- Hinge pin for the foot plate of a rowing machine, which swings through about 126° between its two positions.
- Datum: the middle of the hinge.
- Fixed side: a steel tube 171 mm long with a 16.4 mm bore, centred on the datum.
- Moving side: two arms of 25 mm square tube with 1.5 mm walls. Their 16.3 mm holes are in line with the bore. The arms' inner faces are 172 mm apart and their outer faces 222.
- The pin must also keep the arms from spreading, and come out for service from either side.
- Load: up to 900 N across the pin, shared by the arms.
- Slow, occasional movement; indoors.
- 20,000 a year.

A 16 mm pin runs free in both bores, with 0.4 mm of play in the tube and 0.3 in the arms. Each arm takes 450 N, centred 13 mm beyond the end of the fixed tube. That is 5.9 Nm over 402 mm³, or 15 MPa, so the bores set the diameter, not the strength.

I cut it to 222 mm, flush with the arms, and tap both ends M8 for a screw and a washer 20 mm across. The washers hold the arms in, and either end can be undone. An ordinary M8 washer is 16 mm across and would slip through the arms' 16.3 mm holes. A headed pin would come out from one side only.

The thread is 17 mm deep. The drilled hole with its tip ends 23 mm in, 2.5 mm short of the fixed tube's end, so the section that bends most is solid.

Bright C45 bar needs no turning on its diameter: it is sawn, faced, chamfered 0.5 mm, tapped and zinc plated.

The model, in FreeCAD:

```python
"""Foot axle."""

import FreeCAD as App
import Part
from FreeCAD import Vector

SQUARE = (25, 25, 3, 1.5)
AXLE_D = 16
END_THREAD, END_DRILL = 17, 21  # M8 in both ends: depth of the thread, and of the drilled hole before its tip
FOOT_TUBE_Y = 98.5
FOOT_AXLE_L = 2 * FOOT_TUBE_Y + SQUARE[0]


def tapped_end(z):
    profile = Part.makePolygon([
        Vector(0, 0, z),
        Vector(4, 0, z), Vector(4, 0, z - END_THREAD),
        Vector(3.4, 0, z - END_THREAD), Vector(3.4, 0, z - END_DRILL),
        Vector(0, 0, z - END_DRILL - 2),
        Vector(0, 0, z),
    ])
    return Part.Face(profile).revolve(Vector(0, 0, 0), Vector(0, 0, 1), 360)


length = FOOT_AXLE_L

r, h = AXLE_D / 2, length / 2
hole = tapped_end(h)

half = Part.makeCylinder(r, h)
end_edges = [e for e in half.Edges if e.BoundBox.ZMin > h - 0.01]
half = half.makeChamfer(0.5, end_edges).cut(hole)

result = half.fuse(half.mirror(Vector(0, 0, 0), Vector(0, 0, 1)))
Part.show(result)
```
